We need the push handle of a wheeled engine-driven washer, 20,000 a year. Measure x from the cart's centre plane, y back from the deck's front edge and z up from the floor.

The side walls' inner faces are at x = ±209.5. Each has two M8 bolts, at y 497, z 178 and y 427, z 108. They run in sleeves 14.8 mm across and 38 mm long, which take the clamp. The legs leave the cart outboard of x = ±162, under the deck (underside z 236, ending at y 531) and over the rear wall's edge (z 190, from y 538 to 540).

Two clips for a spare wand sit on the handle's outer face on the user's left (x = +209.5), at y 611, z 410 and 640, each with a 3.5 mm tapping screw. A sheet panel will be welded between the uprights.

The user lifts with up to 150 N at the grip. It lives outdoors and must stay under 900 mm high.

The gap at the rear of the deck settles the tube. The legs climb through it at 45 degrees, where a 32 mm tube stands 45 mm high. It clears the deck by about 1 mm and the rear wall by 4.5.

One piece of S235 tube, 32 x 1.5 mm, is bent over a mandrel. Every bend has the same 64 mm radius, two diameters. The uprights stand at y 611 for the clips, then turn back at 30 degrees to a grip bar 781 mm up.

The worst bending is at the upper bolts, 280 mm from the grip: 150 N x 280 / 2 = 21 N·m a leg, or about 21 MPa with the hole taken off.

The 15 mm sleeve holes go through both walls of the tube. They and the two 2.7 mm pilot holes for the clips' screws lie in its straights. All are drilled in a jig. Powder coating follows the welding, so that it covers the welds.

The model, in CadQuery:

```python
"""Handle."""

import cadquery as cq
from math import cos, radians, sin

SHEET = 2
DECK_W = 423
INSIDE_X = DECK_W / 2 - SHEET
SLEEVE_HOLE = 15
TUBE_WALL, TUBE_R = 1.5, 64
HANDLE_D, HANDLE_Y, KNEE_Z, ELBOW_Z, HANDLE_RISE, HANDLE_REACH, LEG_L = 32, 611, 292, 685, 30, 192, 210
HANDLE_X = INSIDE_X - HANDLE_D / 2
HANDLE_BOLTS = [(HANDLE_Y - run, KNEE_Z - run) for run in (114, 184)]  # the legs slope at 45 degrees
HANDLE_SIDE = [(HANDLE_Y - LEG_L, KNEE_Z - LEG_L), (HANDLE_Y, KNEE_Z), (HANDLE_Y, ELBOW_Z),
               (HANDLE_Y + HANDLE_REACH * cos(radians(HANDLE_RISE)), ELBOW_Z + HANDLE_REACH * sin(radians(HANDLE_RISE)))]
HANDLE_PATH = [(-HANDLE_X, *p) for p in HANDLE_SIDE] + [(HANDLE_X, *p) for p in HANDLE_SIDE[::-1]]
CLIP_Z = (410, 640)
CLIP_PILOT = 2.7
CLIP_DEPTH = 4

path = cq.Wire.makePolygon([cq.Vector(*p) for p in HANDLE_PATH]).fillet(TUBE_R)
blank = (
    cq.Workplane(cq.Plane(origin=HANDLE_PATH[0], normal=(0, 1, 1)))
    .circle(HANDLE_D / 2)
    .circle(HANDLE_D / 2 - TUBE_WALL)
    .sweep(path)
)

# sleeves, across both legs
sleeves = (
    cq.Workplane("YZ")
    .pushPoints(HANDLE_BOLTS)
    .circle(SLEEVE_HOLE / 2)
    .extrude(INSIDE_X + 2, both=True)
)

# clip screws, in the outer wall of the +X side only
clip_screws = (
    cq.Workplane("YZ", origin=(INSIDE_X - CLIP_DEPTH, 0, 0))
    .pushPoints([(HANDLE_Y, z) for z in CLIP_Z])
    .circle(CLIP_PILOT / 2)
    .extrude(CLIP_DEPTH + 2)
)

result = blank.cut(sleeves).cut(clip_screws)
```
